Ahead of the motor housing of a router spindle we need a head that holds the front bearings. Distances run forward from the housing's face, angles from the slide side.

The housing has a 136 mm bore, free 6.3 mm deep, eight M6 threads on a 150 mm circle from 22.5°, and sealing air at 180° on that circle. Its face is 169 × 172 mm. The bearings, 72 mm outside, lie at 10–22 and 46–58 mm; the spacer between them takes oil-air at 34 mm. A 64 mm nut turns behind them. The front cap enters the bearing bore by 2 mm; its six M5 screws, from 30°, and its air inlet, at 180°, lie on a 106 mm circle. Spent oil leaves behind the bearings. Oil tubes have M5 fittings. The pair takes 1.2 kN sideways and 7.35 kN forward, and warms by 40 K. 300 a year.

The bearing seat must keep its fit when warm, which decides the material. An aluminium seat would open by 72 × 11.6e-6 × 40 = 0.03 mm more than the bearings grow. Steel grows with them, so the head is turned from 42CrMo4 and its seats are ground.

The seat is 72.005 mm, and the spigot, 135.99 mm, centres it in the housing. Behind the bearings the bore narrows to 66 mm. That gives the outer ring a 3 mm shoulder and clears the nut by 1 mm.

The 164 mm flange stays inside the housing's outline. It is 16 mm thick, with the screw heads sunk 6.5 mm. Eight M6 screws share the forward push, 0.92 kN each.

The 120 mm neck has 24 mm of wall, room for the cap's threads and the air passage. Air enters at the flange, crosses inward through a plugged drilling and runs forward to the cap. Two radial M5 ports serve the oil: the feed meets the spacer, and the drain opens 5 mm behind the bearings.

The model, in build123d:

```python
"""Bearing head.

The part's axis is Y, with the front toward +Y. Its y counts from the rear end of the spigot, 6 mm behind the housing's face. Angles run from +X, the slide side, toward +Z.
"""

from math import cos, radians, sin
from typing import NamedTuple
from build123d import *

REAR = (0, -1, 0)
FRONT = (0, 1, 0)
LEFT = (-1, 0, 0)
PITCH = {2.5: 0.45, 3: 0.5, 4: 0.7, 5: 0.8, 6: 1, 8: 1.25, 10: 1.5}
EDGE = 0.4  # chamfer or round on edges that a hand meets


class Holes(NamedTuple):
    """Like holes, drilled into a face that looks toward `out`."""
    name: str
    out: tuple
    mouths: list
    d: float
    depth: float
    thread: tuple = None  # diameter, pitch, depth
    seat: tuple = None  # counterbore: diameter, depth
    sink: float = None  # diameter of a 90 degree countersink
    fit: bool = False  # reamed


def tapped(name, out, mouths, d, depth):
    return Holes(name, out, mouths, round(d - PITCH[d], 1), depth + 3 * PITCH[d], (d, PITCH[d], depth))


def polar(r, *angles):
    return [(r * cos(radians(a)), r * sin(radians(a))) for a in angles]


def circle(r, count, start=0):
    return polar(r, *(start + k * 360 / count for k in range(count)))


def oil_port(name, angle, rim, bore, y):
    """A radial passage through a ring, tapped M5 for the fitting of a 4 mm tube."""
    (x, z), = polar(1, angle)
    return Holes(name, (x, 0, z), [(x * rim / 2, y, z * rim / 2)], 4.2, (rim - bore) / 2 + 0.5, (5, PITCH[5], 8))


def on(y, places):
    return [(x, y, z) for x, z in places]


PLATE_L, CYLINDER_L, BLOCK_L = 18, 58, 62
HOUSING_L = 285
CYLINDER_Y = PLATE_L
BLOCK_Y = CYLINDER_Y + CYLINDER_L
HOUSING_Y = BLOCK_Y + BLOCK_L
SPIGOT_L, SPIGOT_PLAY = 6, 0.01  # each spigot is finished to the measured bore of its housing
SERVICE_R = 75  # head screws and passages lie on one circle
RETURN_PORT, WATER_OUT, SEAL_AIR, WATER_IN = polar(SERVICE_R, 90, 144, 180, 216)
PASSAGE_D = 6
PASSAGE_SEAT = (10, 1.2)
CROSS_D = 4.2
SHAFT_Y, SHAFT_L = 110, 406  # it first bends in resonance near 650 Hz, 1.3 times the top speed
FRONT_BEARING = (50, 72, 12)  # ISO 15 size 71910, fed with oil-air: dm x n is 1.83 million at 30,000 rpm
NOSE_L = 7
RING_L = 28
SPACER_L = 24
FRONT_SHOULDER = SHAFT_L - NOSE_L
RING_FACE = FRONT_SHOULDER - RING_L
NUT_FACE = RING_FACE - 2 * FRONT_BEARING[2] - SPACER_L
JACKET_D = 136
HEAD_SCREWS, NOSE_SCREWS, NOSE_AIR = circle(SERVICE_R, 8, 22.5), circle(53, 6, 30), (-53, 0)
HEAD_Y, HEAD_FLANGE, HEAD_FLANGE_T, HEAD_D = HOUSING_Y + HOUSING_L - SPIGOT_L, 164, 16, 120
HEAD_SHOULDER = SHAFT_Y + NUT_FACE - HEAD_Y
HEAD_SEAT = FRONT_BEARING[1] + 0.005
ABUTMENT_BORE = 66
REGISTER_L = 2
HEAD_L = SHAFT_Y + RING_FACE + REGISTER_L - HEAD_Y
HEAD_OUT = [(JACKET_D - 2, 0), (JACKET_D - SPIGOT_PLAY, 1), (JACKET_D - SPIGOT_PLAY, SPIGOT_L), (HEAD_FLANGE - 2 * EDGE, SPIGOT_L), (HEAD_FLANGE, SPIGOT_L + EDGE),
            (HEAD_FLANGE, SPIGOT_L + HEAD_FLANGE_T - 1), (HEAD_FLANGE - 2, SPIGOT_L + HEAD_FLANGE_T), (HEAD_D, SPIGOT_L + HEAD_FLANGE_T), (HEAD_D, HEAD_L - EDGE), (HEAD_D - 2 * EDGE, HEAD_L)]
HEAD_BORE = [(ABUTMENT_BORE, 0), (ABUTMENT_BORE, HEAD_SHOULDER), (HEAD_SEAT, HEAD_SHOULDER), (HEAD_SEAT, HEAD_L)]
HEAD_AIR_Y = SPIGOT_L + HEAD_FLANGE_T / 2
OIL_FEED = oil_port("oil-air feed", 270, HEAD_D, HEAD_SEAT, HEAD_SHOULDER + FRONT_BEARING[2] + SPACER_L / 2)  # from the machine's metering unit
HEAD_HOLES = [
    Holes("head screws", FRONT, on(SPIGOT_L + HEAD_FLANGE_T, HEAD_SCREWS), 6.6, HEAD_FLANGE_T, seat=(11, 6.5)),
    tapped("front cap screws", FRONT, on(HEAD_L, NOSE_SCREWS), 5, 12),
    Holes("air to the front cap", FRONT, on(HEAD_L, [NOSE_AIR]), PASSAGE_D, HEAD_L - HEAD_AIR_Y + 3, seat=PASSAGE_SEAT),
    Holes("air from the housing", REAR, on(SPIGOT_L, [SEAL_AIR]), 4, HEAD_AIR_Y - SPIGOT_L),
    Holes("cross passage", LEFT, [(-HEAD_FLANGE / 2, HEAD_AIR_Y, 0)], CROSS_D, HEAD_FLANGE / 2 + NOSE_AIR[0], (5, 0.8, 6)),
    OIL_FEED, oil_port("oil drain behind the bearings", 270, HEAD_FLANGE, ABUTMENT_BORE, HEAD_SHOULDER - 5)]


def turn(outside, bore, mode=Mode.ADD):
    if not isinstance(bore, list):
        bore = [(bore, outside[0][1]), (bore, outside[-1][1])]
    with BuildSketch() as section:
        Polygon(*[(d / 2, y) for d, y in outside + bore[::-1]], align=None)
    revolve(section.sketch, Axis.Y, mode=mode)


def groove(*grooves):
    for g in grooves:
        turn([(g.root, g.y), (g.root, g.y + g.width)], g.mouth, Mode.SUBTRACT)


def drill(*groups):
    for h in groups:
        with Locations(*[Plane(mouth, z_dir=h.out) for mouth in h.mouths]):
            for d, *_, depth in filter(None, [(h.d, h.depth), h.thread, h.seat]):
                Cylinder(d / 2, depth, align=(Align.CENTER, Align.CENTER, Align.MAX), mode=Mode.SUBTRACT)
            if h.sink:
                Cone(0, h.sink / 2, h.sink / 2, align=(Align.CENTER, Align.CENTER, Align.MAX), mode=Mode.SUBTRACT)


outside = HEAD_OUT
bore = HEAD_BORE
grooves = ()
holes = HEAD_HOLES

with BuildPart() as piece:
    turn(outside, bore)
    groove(*grooves)
    drill(*holes)

result = piece.part
```
